The seal between a vacuum oven's chamber and its flat glass door pane. It must hold 0.67 mbar for days, resist water and ethanol vapour, and come off by hand for replacement. 300 a year.

Chamber mouth: 502 × 521 mm inside, corner radius 30 mm. Its 4.76 mm steel lip stands 10 mm out of the cabinet's front and may reach about 225 °C. Shelves 489 mm wide slide out through the mouth and must not catch.

The pane is 566 mm wide. Sprung in the door, it rests 15 mm in front of the cabinet's face at 320 N, yields to 18 mm at 440 N, and stops at 19.5 mm. These springs only have to start the seal; the atmosphere then adds up to 30 kN. Steel channels on the pane's top and bottom edges project 3 mm towards the cabinet, from 296 mm above and below centre. Sideways there is room for 640 mm.

Two very different forces act here: 440 N to start the seal and 30 kN to hold it. I give each its own feature. A tapered fin stands 2 mm proud and folds down under the springs. Its bevel lays it outwards, so the atmosphere presses it onto the glass. Behind it two broad beads, 18 mm high, carry the pane. Flattened, they see 30,500 / (2,000 × 13.5) = 1.1 MPa.

Silicone stands the heat and both vapours. The ring is moulded in one piece, so there is no joint to leak, and no part of the section is undercut.

A groove 10 mm deep takes the lip. It is 3.16 mm wide, so each flank is pressed back 0.8 mm and grips without glue; its mouth widens to 4.76 mm for pushing on.

The ring stands 2.5 mm into the mouth and leaves 497 mm for 489 mm shelves. Its inner back edge is a ramp 8 mm long, which guides a shelf past.

The model, in build123d:

```python
"""Door gasket. One moulded ring, 60 Shore A. Its groove grips the chamber's lip. A fin, bevelled so that it lies down toward the air, makes the first seal, and two beads carry the pane."""

from build123d import *

T_WALL = 4.76
ROOM_W = 502
ROOM_H = 521
ROOM_R = 30
LIP = 10  # stands out of the cabinet and carries the gasket
GASKET_FACE, GASKET_INSIDE, GASKET_H = 35, 2.5, 18
GASKET_RAMP = (0.3, 8)  # its inner back edge runs out to the wall over this length, and leads a shelf out
GASKET_GRIP, GASKET_LEAD_IN = 0.8, 1.5  # each flank of its groove is pressed back so far by the lip
FIN_PROUD = 2


def outline(corners, plane=Plane.XY):
    """A sketch through corners (u, v) or (u, v, radius)."""
    with BuildSketch() as shape:
        Polygon(*[c[:2] for c in corners], align=None)
        for u, v, radius in (c for c in corners if len(c) == 3):
            fillet(shape.vertices().sort_by_distance((u, v, 0))[0], radius)
    return plane * shape.sketch


def mouth(grow, mode=Mode.ADD):
    """Adds or cuts the chamber's inside outline, grown all round."""
    return RectangleRounded(ROOM_W + 2 * grow, ROOM_H + 2 * grow, ROOM_R + grow, mode=mode)


inner, outer, h = -GASKET_INSIDE, GASKET_FACE - GASKET_INSIDE, GASKET_H
flank = [(0, 0), (GASKET_GRIP, GASKET_LEAD_IN), (GASKET_GRIP, LIP)]
groove = flank + [(T_WALL - u, v) for u, v in flank[::-1]]
valley, tip = h - 7, h + FIN_PROUD
fin = [(19, valley, 1), (19, tip), (18.7, tip), (17.9, tip - 1.5, 2), (17.5, valley, 1), (14.5, valley, 1)]
beads = [(14, h, 2), (9.5, h, 2), (8, h - 2, 0.5), (6.5, h, 2), (inner, h, 3)]
section = [(inner, GASKET_RAMP[1]), (-GASKET_RAMP[0], 0), *groove, (outer, 0), (outer - 1, valley, 6), *fin, *beads]
with BuildSketch() as path:
    mouth(0)
with BuildPart() as gasket:
    sweep(outline([(ROOM_W / 2 + c[0], *c[1:]) for c in section], Plane.XZ), path.wire())

result = gasket.part
```
